Two equal jaws form a toy's claw, 120,000 a year; each opens from 0 to 40° by hand, stays there, and helps to hold 2 g at 21.5 mm from its pivot, or 0.4 mN m. From the pivot axis in the claw's middle, the wrist's 2 mm pivots stand out on both sides to 5.9 mm, with coned roots that are 2.2 mm thick at 5.3 and ends bevelled down to 5.4 on the upper side, from which the jaw is pushed on, and the other jaw's pivot lies 6 mm below. A stop rib 1.4 mm thick lies midway between the two, and the wrist's palm, a 12.4 mm disc centred midway between the pivots and trimmed to 9.8 mm wide, reaches 5.7 mm forward and 3.2 mm up.

To stay put without a spring or screw, the jaw pinches the wrist. It is a trough 12.4 mm wide with 1.1 mm walls, so its cheeks lie 5.1 mm from the middle. Their 2.2 mm holes meet the cones at 5.3, so each cheek is spread by 0.2 mm and rubs; wear only lets it settle further.

The back is cut away for the first 8.8 mm. That frees the cheeks to bend and clears the palm. A ramped groove in each cheek, 3 mm wide, leads it over the pivot.

The rim lies 2.3 mm below the axis and rests on the stop rib when shut; the heel is cut to meet the rib at 40°. Raised edges of 0.6 mm bring the two jaws within 0.2 mm of each other, to grip thin things. The jaw reaches about 32 mm forward of its pivot and is moulded in clear ABS.

CAD program (CadQuery, mm):

```python
"""Jaw."""

import math
import cadquery as cq

DRAFT = 1
WALL = 1.1
RAMP = 27  # of what is sprung over something
PLAY = 0.2  # running fits
JAW_RANGE = 40
JAW_PIVOT = (44, 3)
JAW_PIN = 2
WRIST_RIB = 1.4
JAW_W, JAW_EDGE, JAW_TOOTH = 12.4, 2.2, 0.6
JAW_BACK = [(32.5, -4, 0), (30, 4.9, 6.5), (-4.8, 2.9, 0), (-4.8, -4, 0)]
JAW_FORK = 8.8
JAW_RAMP = (3, 1)  # width and length of the groove that leads each cheek over its pivot
JAW_TABS = [(15, 19), (27, 34)]
JAW_RIBS, JAW_RIB_TURN = (14, 21.5), 28
JAW_SLITS, JAW_SLIT = 4.2, (25.5, 1.2)  # apart; start, width


def polar(r, angle, about=(0, 0)):
    return (about[0] + r * math.cos(math.radians(angle)), about[1] + r * math.sin(math.radians(angle)))


def slope(length, angle=DRAFT):
    return length * math.tan(math.radians(angle))


CHEEK = JAW_W / 2 - WALL - PLAY  # half the wrist's width between a jaw's sides
JAW_RIM = WRIST_RIB / 2 - JAW_PIVOT[1]


def jaw_body(inset=0.0):
    """A trough along +x from the pivot, open downward; with an inset, the room inside it."""
    half = JAW_W / 2 - inset
    back = (
        cq.Workplane("XZ", origin=(0, JAW_W, 0))
        .polyline([(u - 2 * inset * (u < 0), z - 2 * inset * (z < 0)) for u, z, _ in JAW_BACK])
        .close()
    )
    if inset:
        back = back.offset2D(-inset)
    body = back.extrude(2 * JAW_W).edges("|Y").edges(">Z").fillet(JAW_BACK[1][2] - inset)
    low, high = half + slope(JAW_W), half - slope(JAW_W)
    sides = (
        cq.Workplane("YZ", origin=(-JAW_W, 0, 0))
        .polyline([(-low, -JAW_W), (low, -JAW_W), (high, JAW_W), (-high, JAW_W)])
        .close()
        .extrude(5 * JAW_W)
    )
    return (
        body.intersect(sides)
        .edges()
        .filter(lambda e: abs(e.Center().y) > 1 and e.Center().x > 0 and e.Center().z > JAW_BACK[0][1] + 0.5)
        .fillet(JAW_EDGE - inset)
    )


tip, fork, (slit, slit_w) = JAW_BACK[0][0], JAW_W / 2 - JAW_EDGE + 0.1, JAW_SLIT
cheek, (groove, ramp) = CHEEK + PLAY, JAW_RAMP
top = JAW_BACK[1][1]

room = jaw_body(WALL)
for s in JAW_RIBS:
    rib = cq.Workplane("XY").rect(1.2, 2 * JAW_W).extrude(0.5 - top, taper=DRAFT)
    room = room.cut(rib.rotate((0, 0, 0), (0, 0, 1), JAW_RIB_TURN).translate((s, 0, top)))
room = room.cut(
    cq.Workplane("XY", origin=((JAW_FORK + slit) / 2, 0, top))
    .pushPoints([(0, -JAW_SLITS / 2), (0, JAW_SLITS / 2)])
    .rect(slit - JAW_FORK, WALL)
    .extrude(-3.6)
)

heel = polar(-JAW_RIM, -90 - JAW_RANGE)
side = (
    cq.Workplane("XZ", origin=(0, JAW_W, 0))
    .moveTo(0, JAW_RIM)
    .lineTo(tip + 1, JAW_RIM)
    .lineTo(tip + 1, JAW_W)
    .lineTo(*polar(JAW_W, 180 - JAW_RANGE, heel))
    .lineTo(*heel)
    .threePointArc(polar(-JAW_RIM, -90 - JAW_RANGE / 2), (0, JAW_RIM))
    .close()
    .extrude(2 * JAW_W)
)
for start, end in JAW_TABS:
    side = side.union(
        cq.Workplane("XY", origin=(start, 0, JAW_RIM - JAW_TOOTH))
        .box(end - start, 2 * JAW_W, JAW_TOOTH - JAW_RIM, centered=(False, True, False))
    )

jaw = jaw_body().cut(room).intersect(side)
jaw = jaw.cut(
    cq.Workplane("XY")
    .placeSketch(cq.Sketch().rect(2 * JAW_FORK, 2 * fork).vertices().fillet(1))
    .extrude(JAW_FORK, taper=DRAFT)
)
jaw = jaw.cut(
    cq.Workplane("XY", origin=(tip, 0, JAW_BACK[0][1]))
    .pushPoints([(0, -JAW_SLITS / 2), (0, JAW_SLITS / 2)])
    .slot2D(2 * (tip - slit), slit_w)
    .extrude(JAW_W)
)
low, high = cheek + slope(2 * ramp, RAMP), cheek - slope(ramp, RAMP)
jaw = jaw.cut(
    cq.Workplane("YZ", origin=(-groove / 2, 0, 0))
    .polyline([(low, JAW_RIM - ramp), (high, JAW_RIM + 2 * ramp), (-high, JAW_RIM + 2 * ramp), (-low, JAW_RIM - ramp)])
    .close()
    .extrude(groove)
)
jaw = jaw.cut(cq.Workplane("XZ", origin=(0, JAW_W, 0)).circle((JAW_PIN + PLAY) / 2).extrude(2 * JAW_W))

result = jaw
```
